The top plate of a steered rear fork on a robotic wheelchair joins the kingpin, two fork legs and the steering linkage. From the kingpin axis (15.8 mm spigot below a 28 mm collar), the legs are upright 5 mm plates, 48 mm long fore and aft, with 64 mm between them; the track rod's M8 bolt sits 134.6 mm behind and 38.6 mm outboard, and an actuator boss with a 13.8 mm spigot 63.8 mm ahead and 17.1 mm outboard. The actuator pushes across the vehicle with up to 1,000 N, 13 mm above the plate's middle. If the fork without the actuator jams near full lock, the track rod, 33 mm above the plate's middle, loads the other fork's arm with about 610 N along it and 360 N across it. A skidding wheel brings 64 N m of side tilt; two are made a year, and only one of them gets the actuator.

All the joints lie in one plane, so a single laser-cut plate of S235 holds them in their true places, and the legs and kingpin are welded to it.

The track rod's arm sets the thickness, as shown below; side tilt asks less. The 64 N m reach the legs as about 930 N each, 20 mm from the kingpin's collar; on the plate's 58 mm length, 6 mm gives roughly 55 MPa. The body is 86 mm wide, 6 mm beyond each leg, which leaves a ledge for the weld.

Both arms are 26 mm wide. Where the actuator's arm leaves the body, 1,000 N bend it with 35 N m, or 51 MPa, and the offset twists it by about as much; together that stays near 100 MPa. The track rod's arm is loaded harder. Near full lock, 610 N along it, 33 mm above the plate's middle, bend it flatwise with 20 N m, or 129 MPa, and 360 N across it, 110 mm from the body, add 59 MPa edgewise. With the direct load that makes about 190 MPa, against S235's yield of 235 MPa; a 5 mm plate would reach 260 MPa. The inner corners between body and arms have 10 mm fillets.

Both crowns carry both arms. One piece, turned over, then serves left and right, at the price of an unused hole.

The model, in FreeCAD:

```python
"""Fork crown. The right one; turned over, it is the left one."""

import math
import FreeCAD as App
import Part
from FreeCAD import Vector

FORK_GAP = 64
KINGPIN_D = 16
CROWN_T = 6
LEG_T = 5
LEG_HALF = 24
STEER_ARM, ACKERMANN = 140, 16  # the arms aim at the middle of the front axle
DRIVE_ARM, DRIVE_ARM_ANGLE = 66, 15
BOSS_HOLE = 14


def polar(r, degrees):
    return r * math.cos(math.radians(degrees)), r * math.sin(math.radians(degrees))


def arm(length, degrees):
    r, z = 13, -CROWN_T / 2
    a, b = Vector(0, -r, z), Vector(length, -r, z)
    c, d = Vector(length, r, z), Vector(0, r, z)
    outline = Part.Wire([
        Part.LineSegment(a, b).toShape(),
        Part.Arc(b, Vector(length + r, 0, z), c).toShape(),
        Part.LineSegment(c, d).toShape(),
        Part.LineSegment(d, a).toShape(),
    ])
    solid = Part.Face(outline).extrude(Vector(0, 0, CROWN_T))
    return solid.rotated(Vector(0, 0, 0), Vector(0, 0, 1), degrees)


def hole(x, y, r):
    return Part.makeCylinder(r, CROWN_T + 2, Vector(x, y, -CROWN_T / 2 - 1))


rod, ram = polar(STEER_ARM, ACKERMANN), polar(DRIVE_ARM, 180 - DRIVE_ARM_ANGLE)

width, depth = 2 * LEG_HALF + 10, FORK_GAP + 2 * LEG_T + 12
part = Part.makeBox(width, depth, CROWN_T, Vector(-width / 2, -depth / 2, -CROWN_T / 2))
part = part.makeFillet(5, [e for e in part.Edges if abs(e.CenterOfMass.z) < 0.01])

part = part.multiFuse([
    arm(STEER_ARM, ACKERMANN),
    arm(DRIVE_ARM, 180 - DRIVE_ARM_ANGLE),
]).removeSplitter()

# the upright edges where the arms leave the sides
corners = [
    e for e in part.Edges
    if abs(e.CenterOfMass.z) < 0.01
    and abs(abs(e.CenterOfMass.x) - LEG_HALF - 5) < 0.01
    and abs(e.CenterOfMass.y) < FORK_GAP / 2 - 5
]
part = part.makeFillet(10, corners)

part = part.cut([
    hole(0, 0, KINGPIN_D / 2),
    hole(rod[0], rod[1], 4.1),
    hole(ram[0], ram[1], BOSS_HOLE / 2),
])

result = part
Part.show(result)
```
